A sliding carrier for the 0.85 kg motor of a friction drive; 2,000 a year. Origin: centre of the motor's flange face; y along the slide, z up.
- Motor: axis level, 15 degrees from y towards +x. Flange 70 square, pilot 64 × 2, four M5 screws on an 82 circle. Its shaft carries a cone, 42 across at the base and 16 in front of the flange face, which runs on a friction ring.
- Two 8 mm rods along y, at x −14 and 18, z −44. The carrier slides 62.8 on the first, in two bushes 8 × 11 × 8, and stops against the rods' end supports, 139.1 apart and centred on y 11.
- It also rocks about the first rod, rising up to 1.1 mm at the second as the friction ring wears by 1.5.
- At y −17 a 6.6 mm pad presses down on the second rod with 39 N, from a 6.3 mm spring and an M8 × 8 adjuster.
- Rack, 6 high, on a seat at z −45: M3 screws at x −25.9, y 17 and 43.

Motor plate, guide tube, spring boss and rack shelf face different ways, and the plate stands 15 degrees askew. I cast them as one piece in A356 by investment casting, ream the guide, and machine the motor's seat on an angle plate from it.

The guide tube is 76 long. That sets the bushes 68 apart between centres, which resists cocking, and its ends are the travel stops: 139.1 − 62.8 leaves just over 76.

The second rod must not guide, so it passes through a 10 mm hole. I set that hole 0.45 low, which gives the carrier more room to rise as the ring wears. The boss above it is drilled 6.75 for pad and spring and tapped M8 at the top for the adjuster.

The motor plate is 7 thick, with a recess of 64.1 for the pilot and an opening of 54 for what the shaft carries. The rack's shelf lies beside the first rod, nearly level with it, so rocking lowers the rack's teeth by 0.6 mm at most, along their upright pinion, and hardly moves them into or out of mesh.

CAD program (CadQuery, mm):

```python
"""Cradle."""

from math import asin, cos, radians, sin, sqrt, tan
import cadquery as cq

POINT = 140  # points of carbide drills
LEAD_IN = 0.4


def polar(r, angle, z=0):
    return cq.Vector(r * cos(radians(angle)), r * sin(radians(angle)), z)


FAST_Z = 66
RING_D = 58
FAST_WORM_D = 12
MIDDLE_GEAR_D = 30 / cos(asin(2 / FAST_WORM_D))
FAST_X = -round((MIDDLE_GEAR_D + FAST_WORM_D) / 2, 2)
CONE_ANGLE = 15
CONE_SLOW = 7.5
CONE_FAST = 40
CONE_MID = (CONE_SLOW + CONE_FAST) / 2
MOTOR = cq.Vector(FAST_X + (RING_D + CONE_MID) / 2, 146, FAST_Z)  # middle of the motor's flange face
MOTOR_W = 70
MOTOR_PCD = 82
MOTOR_PILOT = 64
SLIDE = cq.Plane(origin=MOTOR, xDir=polar(1, CONE_ANGLE), normal=(0, 0, 1))  # the cradle's frame; its y runs along the cone's flank
MOTOR_WAY = polar(1, 90 - CONE_ANGLE)  # the motor's axis in that frame
ROD_Z = 22
ROD_XS = (-14, 18)
ROD_Y = 11
GUIDE_L = 76
GUIDE_BUSH_D = 11
DIAL_RACK_Z, MESH_GAP = ROD_Z - 1, 0.2
DIAL_GEAR_D = 24
DIAL_MESH = SLIDE.toLocalCoords(cq.Vector(-30, 164, DIAL_RACK_Z)) + cq.Vector(DIAL_GEAR_D / 2 + MESH_GAP, 0, 0)
PLATE_T = 7
PLUNGER = cq.Vector(ROD_XS[1], -17, 48 - FAST_Z)
CRADLE_RACK_SCREWS = [(DIAL_MESH.x + 5.2, y) for y in (17, 43)]
MOTOR_SCREWS = [polar(s * MOTOR_PCD / sqrt(8), -CONE_ANGLE, t * MOTOR_PCD / sqrt(8)) for s in (-1, 1) for t in (-1, 1)]
ROD_LEVEL = ROD_Z - FAST_Z
EYE_D, EYE = 10, cq.Vector(PLUNGER.x, PLUNGER.y - 7, ROD_LEVEL - 0.45)  # round the second rod; set low, it lets the cone follow 1.5 of ring wear

half = MOTOR_W / 2
face = cq.Plane(origin=(0, 0, 0), xDir=polar(1, -CONE_ANGLE), normal=MOTOR_WAY)

# the motor's plate, aslant across the rods
outline = (
    cq.Sketch()
    .polygon([
        (-half, -half - 1), (ROD_XS[0] - 7, -half - 1), (ROD_XS[0], ROD_LEVEL), (EYE.x + 5, ROD_LEVEL),
        (half, -half - 1), (half, half + 1), (-half, half + 1), (-half, -half - 1),
    ])
    .vertices()
    .fillet(4)
    .reset()
    .circle(27, mode="s")
)
cradle = (
    cq.Workplane("XZ", origin=(0, 14, 0))
    .placeSketch(outline)
    .extrude(34)
    .intersect(cq.Workplane(face).rect(2 * MOTOR_W, 2 * MOTOR_W).extrude(-PLATE_T))
)

# the guide's boss, round the first rod
guide = (ROD_XS[0], ROD_Y - GUIDE_L / 2, ROD_LEVEL)
cradle = cradle.union(cq.Workplane("XZ", origin=guide).circle(7.5).extrude(-GUIDE_L))

# the plunger's boss, round the second rod
cradle = cradle.union(
    cq.Workplane("XZ", origin=(EYE.x, -8, EYE.z))
    .moveTo(-7.5, PLUNGER.z - EYE.z)
    .lineTo(-7.5, 0)
    .threePointArc((0, -7.5), (7.5, 0))
    .lineTo(7.5, PLUNGER.z - EYE.z)
    .close()
    .extrude(-EYE.y - 8)
)

# the rack's shelf
shelf_x = DIAL_MESH.x + 1.9
cradle = cradle.union(
    cq.Workplane("XY", origin=(shelf_x, -8, DIAL_MESH.z - 6))
    .box(ROD_XS[0] - shelf_x, ROD_Y + GUIDE_L / 2 + 8, 6, centered=False)
)

# the reamed bore for the guide bushes, with its lead-in
bore_r = GUIDE_BUSH_D / 2
cradle = cradle.cut(
    cq.Workplane("XY", origin=guide)
    .polyline([(0, 0), (bore_r + LEAD_IN, 0), (bore_r, LEAD_IN), (bore_r, GUIDE_L + 2), (0, GUIDE_L + 2)])
    .close()
    .revolve(360, (0, 0), (0, 1))
)

# the eye, and the plunger's M8 thread above it
cradle = (
    cradle
    .cut(cq.Workplane("XZ", origin=EYE.toTuple()).circle(EYE_D / 2).extrude(-21))
    .cut(cq.Workplane("XY", origin=PLUNGER.toTuple()).circle(6.75 / 2).extrude(-24))
    .cut(cq.Workplane("XY", origin=PLUNGER.toTuple()).circle(8 / 2).extrude(-11.5))
)

# M3 for the rack's screws
cradle = cradle.cut(
    cq.Workplane("XY", origin=(0, 0, DIAL_MESH.z)).pushPoints(CRADLE_RACK_SCREWS).circle(3 / 2).extrude(-7)
)

# the motor's pilot and its M5 screws
cradle = cradle.cut(cq.Workplane(face).circle((MOTOR_PILOT + 0.1) / 2).extrude(-2.2))
tap_depth = PLATE_T + 2
drill_r, drill_depth = 4.2 / 2, tap_depth + 2.5 * 0.8
tapped = (
    cq.Workplane(cq.Plane(origin=(0, 0, 0), xDir=polar(1, -CONE_ANGLE), normal=(0, 0, 1)))
    .polyline([
        (0, 0), (2.5, 0), (2.5, -tap_depth), (drill_r, -tap_depth), (drill_r, -drill_depth),
        (0, -drill_depth - drill_r / tan(radians(POINT / 2))),
    ])
    .close()
    .revolve(360, (0, 0), (0, 1))
)
for p in MOTOR_SCREWS:
    cradle = cradle.cut(tapped.translate(p))

result = cradle
```
